- What a person grabs to carry an 11.5 kg robot in one hand. It hangs against the robot's side when not in use.
- Datum: the hinge line, level, 60 mm above the floor and 12 mm out from the side wall.
- It hinges on two 3 mm pins lying on that line, 100 mm apart, each in a round post, 16 mm in diameter, with a slot 8.5 mm wide. The slot's floor is 6 mm behind the pin.
- It must swing from hanging, past straight out, to upright.
- Hanging, it stays above the belly (38 mm below the line) and inside the wheels' outer faces (18 mm out). The wheels leave 83 mm either side of the middle.
- Snatch load 350 N at the grip.
- Rain, grit, hosing; 200 a year.

One bent rod makes both legs and the grip, with no joint to fail. I use 304 stainless, polished, because paint would wear off under hands and in the slots.

The 8 mm diameter fits the 8.5 mm slots. Taking 350 N in the middle of a 100 mm span as the worst case, the moment is 8.75 N m and the stress 174 MPa, under 304's yield of about 205. A 6 mm rod would see 413 MPa and bend.

The grip's centre is 33 mm below the pins, so its underside hangs at 37 mm, just above the belly. Two bends of 12 mm radius leave 76 mm of straight grip, so a broad hand's outer fingers rest on the bends.

Each leg runs 4 mm past its pin. The corner of its end is then 5.7 mm from the pin's centre and passes the slot's floor at 6 mm. The legs meet that floor about 13° beyond hanging and upright, which stops the swing. Holes of 3.2 mm turn freely on the pins.

The model, in CadQuery:

```python
"""Handle. Hangs along -z from its two pin holes, which lie on the y axis."""

import cadquery as cq

HANDLE_SPAN = 100
HANDLE_DROP = 33
HANDLE_D = 8
HANDLE_R = 12
HANDLE_EYE = 4
PIN_D = 3

y = HANDLE_SPAN / 2
way = (
    cq.Workplane("YZ")
    .moveTo(-y, HANDLE_EYE)
    .lineTo(-y, HANDLE_R - HANDLE_DROP)
    .tangentArcPoint((HANDLE_R - y, -HANDLE_DROP), relative=False)
    .lineTo(y - HANDLE_R, -HANDLE_DROP)
    .tangentArcPoint((y, HANDLE_R - HANDLE_DROP), relative=False)
    .lineTo(y, HANDLE_EYE)
    .wire()
)
pin_holes = cq.Workplane("XZ").circle((PIN_D + 0.2) / 2).extrude(HANDLE_SPAN, both=True)

result = (
    cq.Workplane("XY", origin=(0, -y, HANDLE_EYE))
    .circle(HANDLE_D / 2)
    .sweep(way)
    .cut(pin_holes)
)
```
